- Place: the front end of the inner drive shaft in a robot's forearm. It drives the tool axis.
- Datum: the spacer behind the gear; distances run forward from it.
- Shaft: 12 mm, key 4 x 4 x 10 with its middle at 6 mm, ending at 12.5 mm with an M4 thread.
- Mate: 32 teeth, module 1, 20°, no shift, on a line 39 mm away, with teeth from 0 to 11 mm. Ratio 46 : 32.
- A gear 29.2 mm across, also 39 mm away, slides past when the wrist comes off.
- In front: a fixed plate starts at 12 mm, with a 25 mm hole round the shaft's line.
- Behind: a gear 52.8 mm across, on the same line, ends 1 mm behind the datum.
- 9 Nm at peak, both ways, in oil.
- Technicians must be able to take it off.
- 450 a year.

At 39 mm centres the passing gear leaves 2 × (39 - 14.6) = 48.8 mm for this one. Forty-six plain teeth of module 1 make 48 mm, so it needs no shift and clears by 0.4 mm.

The gear is 16MnCr5, turned, broached, tapped, hobbed, case-hardened and ground in its bore; its flanks are ground last. The teeth are 10 mm wide.

The key is as long as the teeth are wide, and its slot reaches past them, so a hub carries the bore on to 13 mm. The hub is 23 mm across, because its tip enters the plate's 25 mm hole. At peak the key carries 9 / 0.006 = 1.5 kN.

The bore slides on cold with retaining compound. The hub stands 0.5 mm past the shaft, so a washer and the M4 screw press on the gear and not on the shaft.

The gear is drawn off in place, once the wrist is off and the plate with it. Heat weakens the compound, but a puller's jaws find no hold: the hub is plain, and the 1 mm behind the teeth is too narrow for them. So the gear has two M4 threads through its web, opposite each other on a 34 mm circle and masked while it is case-hardened. The puller's outer screws go into them, at most 10 mm deep, so that they stay clear of the gear behind; its middle screw pushes on the shaft's end, round the M4 thread.

CAD program (CadQuery, mm):

```python
"""Turn gear. z runs forward along the shaft; the brief's datum, the spacer's front face, is at z = 628."""

import math
import cadquery as cq

SNUG = 0.01
EDGE = 0.5
BACKLASH = 0.025
TURN_GEAR = (1, 46, 0)  # module, teeth, shift
INNER_BEARING = (12, 24, 6)
SHAFT_SPACER = (12, 16, 1)
SHAFT_KEY = (4, 4, 10, 2.5)  # DIN 6885 A: width, height, length, depth; depth in the shaft


def polar(radius, angle, centre=(0, 0)):
    return centre[0] + radius * math.cos(math.radians(angle)), centre[1] + radius * math.sin(math.radians(angle))


def keyway(key, bore, start, end):
    """The broached keyway in a hub; it lies toward +x."""
    width, height, _, depth = key
    reach = bore / 2 + height - depth + 0.3
    return cq.Workplane("XY", origin=(0, 0, start)).box(
        reach, width + SNUG, end - start, centered=(False, True, False)
    )


PRESSURE_ANGLE = math.radians(20)


def tip_diameter(gear):
    module, teeth, shift = gear
    return module * (teeth + 2 + 2 * shift)


def tooth_gaps(gear, start, end):
    """The gaps that a hob leaves between two levels; a tooth points along +x."""
    m, z, shift = gear
    pitch, round_off, sin, cos = m * z / 2, 0.25 * m, math.sin(PRESSURE_ANGLE), math.cos(PRESSURE_ANGLE)

    def half_width(depth):
        return math.pi * m / 4 + BACKLASH / 2 - (depth + shift * m) * sin / cos

    def generated(across, depth, slope):
        along = depth * slope
        roll = (along - across) / pitch
        return math.hypot(along, pitch - depth), math.atan2(along, pitch - depth) - roll

    def involute(angle):
        return math.tan(angle) - angle

    corner_depth = (1.25 - shift) * m - round_off
    corner = half_width(corner_depth) - round_off / cos
    flank = [
        generated(corner + round_off * math.sin(t), corner_depth + round_off * math.cos(t), math.tan(t))
        for t in (0.35, 0.8, 1.05)
    ]
    low, tip = max(flank[-1][0] + 0.15 * m, pitch * cos + 0.1 * m), tip_diameter(gear) / 2 + 0.08 * m
    for radius in [low + (tip - low) * k / 3 for k in range(4)]:
        flank.append((radius, half_width(0) / pitch - involute(PRESSURE_ANGLE) + involute(math.acos(pitch * cos / radius))))
    side = [polar(radius, math.degrees(angle)) for radius, angle in flank]
    points = [(u, -v) for u, v in side[::-1]] + [(pitch - (1.25 - shift) * m, 0)] + side
    gap = (
        cq.Workplane("XY", origin=(0, 0, start - 0.2))
        .spline(points)
        .threePointArc((tip, 0), points[0])
        .close()
        .extrude(end - start + 0.4)
    )
    return cq.Workplane("XY").newObject(
        [gap.rotate((0, 0, 0), (0, 0, 1), 360 * (k + 0.5) / z).val() for k in range(z)]
    )


INNER_END = INNER_BEARING[0]
OUTER_TO = 627
TURN_GEAR_START = OUTER_TO + SHAFT_SPACER[2]
TEETH_END = 638
TURN_GEAR_END = 641
HUB = 23

bore, hub, rim = INNER_END / 2, HUB / 2, tip_diameter(TURN_GEAR) / 2

# The half section, with the hub and bore edges chamfered and the toothed rim left sharp
blank = (
    cq.Workplane("XZ")
    .polyline(
        [
            (bore + EDGE, TURN_GEAR_START),
            (rim, TURN_GEAR_START),
            (rim, TEETH_END),
            (hub, TEETH_END),
            (hub, TURN_GEAR_END - EDGE),
            (hub - EDGE, TURN_GEAR_END),
            (bore + EDGE, TURN_GEAR_END),
            (bore, TURN_GEAR_END - EDGE),
            (bore, TURN_GEAR_START + EDGE),
        ]
    )
    .close()
    .revolve(360, (0, 0, 0), (0, 1, 0))
)

# for a puller; masked while the gear is case-hardened
taps = (
    cq.Workplane("XY", origin=(0, 0, TURN_GEAR_START))
    .pushPoints([(0, 17), (0, -17)])
    .circle(4 / 2)
    .extrude(TEETH_END - TURN_GEAR_START)
)

result = (
    blank.cut(taps)
    .cut(keyway(SHAFT_KEY, INNER_END, TURN_GEAR_START, TURN_GEAR_END))
    .cut(tooth_gaps(TURN_GEAR, TURN_GEAR_START, TEETH_END))
)
```
